A plastic service cap closes the electronics end of a robot joint. This seal keeps dust and splashes out (IP54).
- The joint's wall is Ø91 outside and 2.4 mm thick. Its rim is cut off flat, in a plane tilted 22° from square to the axis.
- The cap's edge lies parallel to that rim. Screw posts stop it 1.3 mm away, give or take 0.26 mm.
- The cap's edge reaches out to Ø93.4, measured square to the axis; the seal should not show beyond it.
- Only three screws hold the cap, so the seal must press lightly.
- Mechanics take the cap off in the field, and the seal must not fall into the joint.
- 0 to 50 °C; 5,000 a year.

The gap varies by 0.52 mm in all, and a light plastic cap would bow over solid rubber. Closed-cell EPDM foam takes up that variation with little force. It is 2 mm thick and normally squeezed by 0.7 mm. At the limits of the gap that becomes 0.44 or 0.96 mm, so it always touches and is never crushed flat.

A tilted cut through a round wall is an ellipse, so the ring is one too: 99.4 × 92.2 mm outside and 92.5 × 85.8 mm inside. Seen along the joint's axis it is 3.2 mm wide and covers the 2.4 mm wall with 0.6 mm over on the outside and 0.2 mm on the inside. At the sides the cap's edge still overhangs it by 0.6 mm. But the cap's edge follows the joint's axis, while the ring rises square to the tilted rim: over the 1.3 mm gap that carries it 1.3 × sin 22° = 0.5 mm towards the low side. Only 0.1 mm of overhang is left at the lowest point, less than a die holds in foam, so the ring can show there. Before the die is made, the outside must come down to 98.4 × 91.2 mm. That leaves 0.6 mm of overhang at the lowest point. On the outside the ring is then only 0.1 mm over the wall, so one cut small can leave a sliver of the rim bare, but the rest of the 2.4 mm still seals.

The ring is flat, so a steel-rule die cuts it from sheet. Adhesive on one face keeps it on the cap during service.

CAD program (CadQuery, mm):

```python
"""Large cap gasket, drawn flat and not squeezed. Its z = 0 face lies on the joint's tilted rim, its z leans 22° from the joint's axis, and x runs up the slope."""

from math import cos, radians
import cadquery as cq

GASKET_T = 2
GASKET_W = 3.2

r = 45.5  # housing
slope = 22

outer = r + 0.6
inner = outer - GASKET_W
stretch = 1 / cos(radians(slope))

result = (
    cq.Workplane("XY")
    .ellipse(outer * stretch, outer)
    .ellipse(inner * stretch, inner)
    .extrude(GASKET_T)
)
```
